This part ties the outer race of a thin ball bearing to the rotary table above it. Heights are from the race's lower face.

1. The race is 63.5 mm outside and about 59 mm inside. It bears upward on a shoulder in the table and may be 0.13 mm narrow.
2. The table has a recess, 82 mm across, with its floor at +2.16. It has M3 threads on a 73.6 mm circle at 0, ±66.5, 180 and 180 ±66.5 degrees.
3. The fixed deck lies at -2.4. A fixed collar, 60 mm across, rises from it to -0.5.
4. Screws arrive from below through 6 mm holes in the deck.
5. A 3 mm dowel on the same circle, at 147 degrees, must set the table's angle. Until the screws draw the ring up, it lies loose on the deck, and the dowel's foot stands in a dimple there, 3.2 mm across and 1 mm deep.
6. Tilting pulls on the race with 1.1 kN.
7. Dust and oil mist come from outside.
8. 1,200 needed yearly.

The race must be drawn up from below, so the ring has a 1.5 mm lip under it and a 63.56 mm bore round it. The lip's 60.5 mm opening leaves 0.25 mm to the fixed collar, and this gap is a labyrinth against dust.

When the lip first takes up a race of full width, a 1.6 mm heel at the rim still stands 0.06 mm off the recess floor. The screws close that gap by springing the ring. Under a race 0.13 mm narrow the heel lands first, with the lip 0.07 mm short, and the screws, which stand inside the heel, spring the lip up to the race. So the race stays clamped over its tolerance. The ring is relieved by 0.2 mm between heel and bore.

The ring is 3.6 mm thick and runs 0.9 mm above the deck. Button heads sit flush in 1.65 mm counterbores, so they clear the deck as well. The dowel hole is reamed to 2.98 mm for a press fit. The dowel's foot is left 0.65 mm out below the ring: it enters the dimple while the ring lies on the deck, and clears the deck by 0.25 mm in use. 42CrMo4, tempered as bought, gives the spring; heel, seat and lip are turned in one chucking.

The model, in build123d:

```python
"""Outer ring. Its bore takes the outer race, and its lip draws the race up against the table's shoulder; its heel, round the rim, bears on the floor of the recess.
z = 0 is the ring's underside, 1.5 below the race's lower face, and the table lies toward +z. BEARING_Z and OUTER_Z count from the base of the whole unit."""

import math
from build123d import *

M3_CLEAR = 3.4
DRILL_POINT = 118
EDGE = 0.4  # broken edges and lead-ins
MOUTH = 0.3  # chamfer at the mouth of a hole
PIN_PRESS_D = 2.98
RECESS_D = 82
BEARING_OD = 63.5
BEARING_Z = 31.8
OUTER_SHOULDER_D = BEARING_OD - 3
PILOT_PLAY = 0.06
HEEL, CLAMP_GAP = 1.6, 0.2  # the ring bears on the race and on a heel beyond its screws, and is relieved between them
OUTER_PCD, OUTER_D, OUTER_Z, OUTER_T = 73.6, RECESS_D - 0.5, BEARING_Z - 1.5, 3.6
OUTER_SPREAD = 66.5  # four of its screws stand this many degrees round from the other two, in line with the holes in the deck
OUTER_BORE_D = 6.1
OUTER_BORE_DEPTH = 1.65
RING_PIN_ANGLE = 147
FLIP = Rot(180, 0, 0)


def polar(r, degrees):
    return r * math.cos(math.radians(degrees)), r * math.sin(math.radians(degrees))


def point_of(d):
    """Length of a drill's point."""
    return d / 2 / math.tan(math.radians(DRILL_POINT / 2))


def turned(points):
    """A solid of revolution about Z from (radius, z) corners."""
    with BuildPart(mode=Mode.PRIVATE) as solid:
        with BuildSketch(Plane.XZ) as half:
            Polygon(*points, align=None)
        revolve(half.sketch, Axis.Z)
    return solid.part


def blind_hole(d, depth, drill, drill_depth, mouth=MOUTH):
    """The room of a tapped or reamed hole below z = 0: chamfered mouth, full size to depth, then the drill and its point."""
    rim = [(d / 2 + mouth, 0), (d / 2, -mouth)] if mouth else [(d / 2, 0)]
    step = [(d / 2, -depth), (drill / 2, -depth)] if drill < d else []
    return turned([(0, 0), *rim, *step, (drill / 2, -drill_depth), (0, -drill_depth - point_of(drill))])


OUTER_HOLES = [polar(OUTER_PCD / 2, half + a) for half in (0, 180) for a in (-OUTER_SPREAD, 0, OUTER_SPREAD)]
RING_PIN = polar(OUTER_PCD / 2, RING_PIN_ANGLE)
OUTER_LIP, OUTER_PILOT_D = BEARING_Z - OUTER_Z, BEARING_OD + PILOT_PLAY

lip, pilot, rim = OUTER_SHOULDER_D / 2, OUTER_PILOT_D / 2, OUTER_D / 2
relief = OUTER_T - CLAMP_GAP
with BuildPart() as ring:
    with BuildSketch(Plane.XZ):
        Polygon((lip + MOUTH, 0), (rim - MOUTH, 0), (rim, MOUTH), (rim, OUTER_T - MOUTH), (rim - MOUTH, OUTER_T), (rim - HEEL, OUTER_T),
                (rim - HEEL - CLAMP_GAP, relief), (pilot + EDGE, relief), (pilot, relief - EDGE), (pilot, OUTER_LIP), (lip, OUTER_LIP), (lip, MOUTH), align=None)
    revolve(axis=Axis.Z)
    with Locations(*[Pos(x, y) * FLIP for x, y in OUTER_HOLES]):
        CounterBoreHole(M3_CLEAR / 2, OUTER_BORE_D / 2, OUTER_BORE_DEPTH, OUTER_T)
    with Locations(Pos(*RING_PIN) * FLIP):
        add(blind_hole(PIN_PRESS_D, 0, PIN_PRESS_D, OUTER_T), mode=Mode.SUBTRACT)

result = ring.part
```
